Two shift forks in a lathe's feed gearbox slide along a common rod. The rod lies in the oil bath, its axis 6 mm below the oil's surface.

All depths are from the outer face of the housing's left wall.
- A 10 mm hole goes through the left wall, which is 15 mm thick, crosses the gear room and ends blind in the right wall at 132 mm. The right wall's inner face is at 122 mm.
- Both forks are bored 10 mm and are 20 mm long. They must slide freely anywhere between the walls.
- The forks are already in place when the rod goes in from the left.
- The rod must not move in use, and no oil may leak past it.
- It must come out again for repairs, though only its left end can be reached.
- A fork is pushed along with about 15 N.
- 1,500 are needed a year.

Only the left end of the hole is open, so that end has to hold the rod, seal the oil and let the rod out again.

The first 12 mm are 10.02 mm in diameter and press into the left wall, which fixes the rod and closes the oil's only way out. The other 118 mm are 9.95 mm. They pass freely through wall and forks, and the press begins only over the last 12 mm of the push. The forks then slide with 0.05 mm of clearance.

The rod is 130 mm long. It reaches 8 mm into the right wall, which supports it, and stops 2 mm short of the hole's bottom, so it can be driven flush on the left.

Nobody can push it out from the blind end. An M5 thread, 13 mm deep in the left end, takes a screw to pull it.

It is turned from C45 and ground, because the forks run on its surface.

The model, in CadQuery:

```python
"""Fork rod."""

import cadquery as cq

PLAY = 0.05
SNUG = 0.01
EDGE = 0.4
PULLING_THREAD = {5: (3, 6), 6: (4, 8), 8: (5, 12), 10: (5, 13)}  # in the end of a pin or rod that sits in a blind hole: size, depth
FORK_ROD = ((10 + 2 * SNUG, 12), (10 - PLAY, 130))

(seat_d, seat_end), (rod_d, rod_end) = FORK_ROD

result = (
    cq.Workplane("XY")
    .circle(seat_d / 2)
    .extrude(seat_end)
    .faces(">Z")
    .workplane()
    .circle(rod_d / 2)
    .extrude(rod_end - seat_end)
    .faces("<Z or >Z")
    .edges()
    .chamfer(EDGE)
    .faces("<Z")
    .workplane()
    .hole(*PULLING_THREAD[10])
    .faces("<Z")
    .edges(cq.selectors.RadiusNthSelector(0))
    .chamfer(EDGE)
)
```
